- Ends the swing of a robot's turret both ways. A dog on the turret strikes the part and pushes it along a slot against a resilient pad.
- Datum: centre of the slot's floor, 148 mm from the swing axis. The slot is 40 mm wide radially and 140 mm long.
- An M16 guide bolt runs the slot's length, 15 mm above the floor. A pad 32 mm wide and 28 mm high sits on it at each side.
- The dog's tongue is 14 mm thick and spans radii of 132 to 162 mm. Its lower end, with edges rounded 3 mm, passes 34 mm above the floor; its root begins to widen at 55 mm.
- First contact: dog 10° short of the slot's centre, from either side.
- Blow: 190 J over about 27 mm, so some 14 kN at the peak.
- 400 a year, in a dusty workshop.

A hard blow near the top and a sliding fit near the bottom call for a plain solid block. I mill it from square C45 bar and blacken it against rust.

The 10° contact angle sets the length along the slot. With 2 mm corner radii, the tongue then touches the block's inner corner 16.5 mm from the centre, so the block is 33 mm long. It is 32 mm wide, covering radii of 132 to 164 mm and so the whole tongue.

At 50 mm high it overlaps the tongue by 16 mm and stays 5 mm below the dog's widening root. Until the faces lie flat, after 23.5 mm of travel, the block's corner bears on a line and may be dented. Then 14 kN presses on about 28 × 13 mm with 39 MPa.

The guide hole is 16.5 mm, 15 mm above the base. The blow lands some 28 mm higher and tries to tip the block. Its 33 mm of length on the bolt and the slot's floor resist that.

CAD program (build123d, mm):

```python
"""Swing stop."""

import math
from dataclasses import dataclass, replace
from build123d import *

X, Y, Z = Vector(1, 0, 0), Vector(0, 1, 0), Vector(0, 0, 1)
FLOOR = Pos(0, 0, 0)
LEAD = 0.5  # lead-in chamfer
DRILL_POINT = 140


def at(origin, way=Z, x=None):
    """A place whose z points along way."""
    return Plane(origin, x or (Y if abs(way.X) > 0.5 else X), way).location


def point(place, *spot):
    return (place * Pos(*spot)).position


def heading(place, way=Z):
    return point(place, way) - place.position


def both(size, middle=0):
    return (middle - size, middle + size)


@dataclass
class Holes:
    """Like holes: their mouths, and the way that these look. kind: drill, flat, ream or tap."""
    mouths: list
    way: Vector
    d: float
    depth: float
    kind: str = "drill"
    pitch: float = 0
    drilled: float = 0  # depth of the drill under a tap or reamer
    tip: float = DRILL_POINT

    def on(self, place):
        back = place.inverse()
        return replace(self, mouths=[point(back, p) for p in self.mouths], way=heading(back, self.way))

    def section(self):
        r = self.d / 2
        if self.kind == "flat":
            return [(0, 0), (r, 0), (r, -self.depth), (0, -self.depth)]
        core = {"drill": r, "ream": r - 0.1, "tap": r - self.pitch / 2}[self.kind]
        under = [(core, -self.depth), (core, -self.drilled)] if self.drilled else []
        return [(0, 0), (r, 0), (r, -self.depth), *under, (0, -(self.drilled or self.depth) - core / math.tan(math.radians(self.tip / 2)))]


def box(x0, x1, y0, y1, r=0):
    return [(x0, y0, r), (x1, y0, r), (x1, y1, r), (x0, y1, r)]


SWING_STOP = (32, 33, 50)
GUIDE_HEIGHT = 15
GUIDE_HOLE = 16.5


def corners(points):
    """For each corner (x, y, radius) of an outline: its point, or the start, middle and end of its round."""
    spots, found = [Vector(p[0], p[1]) for p in points], []
    for k, p in enumerate(spots):
        r = points[k][2] if len(points[k]) > 2 else 0
        a, b = (spots[k - 1] - p).normalized(), (spots[(k + 1) % len(spots)] - p).normalized()
        half = math.radians(a.get_angle(b)) / 2
        found.append([p + a * (r / math.tan(half)), p + (a + b).normalized() * (r / math.sin(half) - r), p + b * (r / math.tan(half))] if r else [p])
    return found


def joined(arcs):
    edges = []
    for this, following in zip(arcs, arcs[1:] + arcs[:1]):
        if len(this) == 3:
            edges.append(Edge.make_three_point_arc(*this))
        if (following[0] - this[-1]).length > 1e-5:
            edges.append(Edge.make_line(this[-1], following[0]))
    face = Face(Wire(edges))
    return face if face.normal_at().Z > 0 else -face


def sketch(points):
    """A closed outline through corners (x, y) or (x, y, radius)."""
    return joined(corners(points))


def turned(section, place=FLOOR):
    """A solid of revolution about the z of place, from corners (radius, z)."""
    return place * Solid.revolve(Plane.XZ * sketch(section), 360, Axis.Z)


def bore(place, *steps):
    """A stepped bore (diameter, depth) into the face at place, with a lead-in at each mouth."""
    section, z = [(0, 0)], 0
    for d, depth in steps:
        section += [(d / 2 + LEAD, -z), (d / 2, -z - LEAD), (d / 2, -depth)]
        z = depth
    return turned([*section, (0, -z)], place)


def cut(*shapes):
    add(list(shapes), mode=Mode.SUBTRACT)


def machine(bores=(), holes=()):
    for place, *steps in bores:
        cut(bore(place, *steps))
    for flat in (True, False):
        tools = [at(p, h.way) * tool for h in holes if (h.kind == "flat") == flat for tool in [turned(h.section())] for p in h.mouths]
        if tools:
            cut(*tools)


def centred(size, r=0):
    return box(*both(size[0] / 2), *both(size[1] / 2), r)


def guide_hole(length):
    return [Holes([Vector(0, length / 2, GUIDE_HEIGHT)], Y, GUIDE_HOLE, length + 1)]


SWING_STOP_OUTLINE = centred(SWING_STOP, 2)

with BuildPart() as stop:
    extrude(sketch(SWING_STOP_OUTLINE), SWING_STOP[2])
    machine(holes=guide_hole(SWING_STOP[1]))

result = stop.part
```
